This part carries a robot's camera head, turns it 190° each way and lets its wiring through the middle. Heights count from the top of the upper of two stacked 12 x 21 x 5 mm bearings, whose inner rings are 14.9 mm outside: a deck with an 18.5 mm hole fills 0 to 2 mm, a 32-tooth gear of module 0.8 and 20° meshes from 4.3 to 9.3 mm at 32 mm centres, and the head's floor sits at 13 mm on four M3 screws on a 24 mm circle, round a 16.3 mm hole. A slip ring 12.5 mm across is bonded in with its lower end at 2 mm, above a standing tube of 7.5 mm; the gear pushes with up to 156 N, a side knock bends the part with 1.9 N m at the upper bearing, and 60 are needed a year.

The centres and the mating gear fix 48 teeth. I make gear, shaft and mounting flange in one piece, so no joint can slip. It is turned from 7075 and the teeth are hobbed while it is held on its bearing seat, which keeps them concentric.

The 12.01 mm seat has an 8.5 mm bore, 0.5 mm clear of the standing tube all round. At the upper bearing 1,900 N mm over a section modulus of 127 mm³ gives 15 MPa. The teeth see about 100 MPa. Both are low for 7075.

A 14.5 mm shoulder touches only the inner ring, and a circlip groove below the second bearing holds the stack. Above the shoulder a 17 mm neck passes the deck. It leaves 2.2 mm of wall round the 12.6 mm pocket for the slip ring. A 16 mm pilot centres the head, and the M3 threads run through flange and gear.

CAD program (CadQuery, mm):

```python
"""Pan spindle. z = 0 is the shoulder that stands on the upper bearing."""

import math
import cadquery as cq

EDGE = 0.3
TUB_Z = 16.5
TUB_H = 42.5
M3 = 3
DECK_Z = TUB_Z + TUB_H
MODULE = 0.8
PAN_TEETH = 48
BACKLASH = 0.08
GEAR_Z, GEAR_T = 63.3, 5
BEARING_BORE = 12
BEARING_W = 5
SPINDLE_SEAT = BEARING_BORE + 0.01
SPINDLE_BORE, SPINDLE_SHOULDER, SPINDLE_SHOULDER_H, SPINDLE_NECK, SPINDLE_END = 8.5, 14.5, 0.5, 17, 12.3
RING_D = 12.5
RING_Z = 61
RING_PLAY = 0.1
CLIP_GROOVE, CLIP_GROOVE_W = 11.5, 1.1  # DIN 471 12 x 1
SPINDLE_HUB, SPINDLE_PILOT, SPINDLE_PILOT_H, YOKE_PCD = 31, 16, 2, 24
YOKE_Z = 72


def ring_of(pcd, count=4, start=45):
    return [(pcd / 2 * math.cos(a), pcd / 2 * math.sin(a)) for a in (math.radians(start + 360 * k / count) for k in range(count))]


def gear_outline(teeth):
    """Involute teeth of 20 degrees, the first on +x."""
    pitch = MODULE * teeth / 2
    base, tip, root = pitch * math.cos(math.radians(20)), pitch + MODULE, pitch - 1.25 * MODULE
    involute = lambda r: math.tan(a := math.acos(min(base / r, 1))) - a
    half = lambda r: (math.pi * MODULE / 2 - BACKLASH) / (2 * pitch) + involute(pitch) - involute(r)
    at = lambda r, a: (r * math.cos(a), r * math.sin(a))
    step = 2 * math.pi / teeth
    outline = cq.Workplane("XY").moveTo(*at(root, -half(root)))
    for k in range(teeth):
        mid = k * step
        outline = (
            outline
            .threePointArc(at(pitch, mid - half(pitch)), at(tip, mid - half(tip)))
            .threePointArc(at(tip, mid), at(tip, mid + half(tip)))
            .threePointArc(at(pitch, mid + half(pitch)), at(root, mid + half(root)))
            .threePointArc(at(root, mid + step / 2), at(root, mid + step - half(root)))
        )
    return outline.close()


gear, top = GEAR_Z - DECK_Z, YOKE_Z - DECK_Z
clip = -2 * BEARING_W
teeth = gear_outline(PAN_TEETH).extrude(GEAR_T).translate((0, 0, gear))
screws = (
    cq.Workplane("XY", origin=(0, 0, top))
    .pushPoints(ring_of(YOKE_PCD))
    .circle(M3 / 2)
    .extrude(-(top - gear))
)

spindle = (
    cq.Workplane("XZ")
    .polyline([
        (0, -SPINDLE_END),
        (SPINDLE_SEAT / 2, -SPINDLE_END),
        (SPINDLE_SEAT / 2, clip - CLIP_GROOVE_W),
        (CLIP_GROOVE / 2, clip - CLIP_GROOVE_W),
        (CLIP_GROOVE / 2, clip),
        (SPINDLE_SEAT / 2, clip),
        (SPINDLE_SEAT / 2, 0),
        (SPINDLE_SHOULDER / 2, 0),
        (SPINDLE_SHOULDER / 2, SPINDLE_SHOULDER_H),
        (SPINDLE_NECK / 2, SPINDLE_SHOULDER_H),
        (SPINDLE_NECK / 2, gear + GEAR_T),
        (SPINDLE_HUB / 2, gear + GEAR_T),
        (SPINDLE_HUB / 2, top),
        (SPINDLE_PILOT / 2, top),
        (SPINDLE_PILOT / 2, top + SPINDLE_PILOT_H),
        (0, top + SPINDLE_PILOT_H),
    ])
    .close()
    .revolve(360, (0, 0), (0, 1))
    .union(teeth)
    .faces(">Z")
    .workplane(origin=(0, 0, 0))
    .cboreHole(SPINDLE_BORE, RING_D + RING_PLAY, YOKE_Z + SPINDLE_PILOT_H - RING_Z)
    .faces("<Z or >Z")
    .edges()
    .chamfer(EDGE)
    .cut(screws)
)

result = spindle
```
